Hardened 1.98 mm pins carry the gears of a small servo, and their ends need firm seats in a glass-filled nylon housing. Each seat lies in a round nylon boss 5.8 mm across with 2 mm of depth, of which at least 1.6 mm backs the seat, and takes up to 170 N sideways from the pin at stall. A steel gear turns on the pin, and its end, 3 to 4.3 mm across, may rub on the seat's end face, in grease. The pin must slide in by hand at assembly, and with three seats in a servo the need is 150,000 a year.

Directly in nylon, the pin would press with 170 / (1.98 × 1.6) = 54 MPa and slowly work its hole oval. A sleeve of 3.6 mm outside, which bears over the 1.4 mm between its end chamfers, brings that down to 170 / (3.6 × 1.4) = 34 MPa and still leaves 1.1 mm of nylon round it.

Brass suits both other duties: it turns quickly from bar, and a steel gear runs well on its end face. The bore is reamed to 2.00 mm, so the pin slides in with 0.02 mm of play, and one end has a 0.15 mm lead-in for it.

The outside has a straight knurl that bites into the boss when the sleeve is pressed home. Chamfers of 0.2 mm at both ends start it straight. At 1.8 mm long it uses most of the boss's depth.

CAD program (build123d, mm):

```python
"""Pin insert."""

import math
from build123d import *

MOUTH = 0.15
INSERT_D = 3.6
INSERT_L = 1.8
INSERT_BORE = 2
RELIEF = 0.2
UP = (Align.CENTER, Align.CENTER, Align.MIN)


def turned(points):
    """A half section of (radius, height) points, ready to revolve about Z."""
    with BuildSketch(Plane.XZ) as section:
        with BuildLine():
            Polyline(*points, close=True)
        make_face()
    return section.sketch


def bore_section(d, far_end, mouth, lead_in=MOUTH):
    """A through bore with a lead-in at its mouth."""
    return turned([(0, far_end), (d / 2, far_end), (d / 2, mouth - math.copysign(lead_in, mouth - far_end)), (d / 2 + lead_in, mouth), (0, mouth)])


# the straight knurl outside is drawn plain
with BuildPart() as insert:
    Cylinder(INSERT_D / 2, INSERT_L, align=UP)
    chamfer(insert.edges().filter_by(GeomType.CIRCLE), RELIEF)
    revolve(bore_section(INSERT_BORE, 0, INSERT_L), Axis.Z, mode=Mode.SUBTRACT)

result = insert.part
```
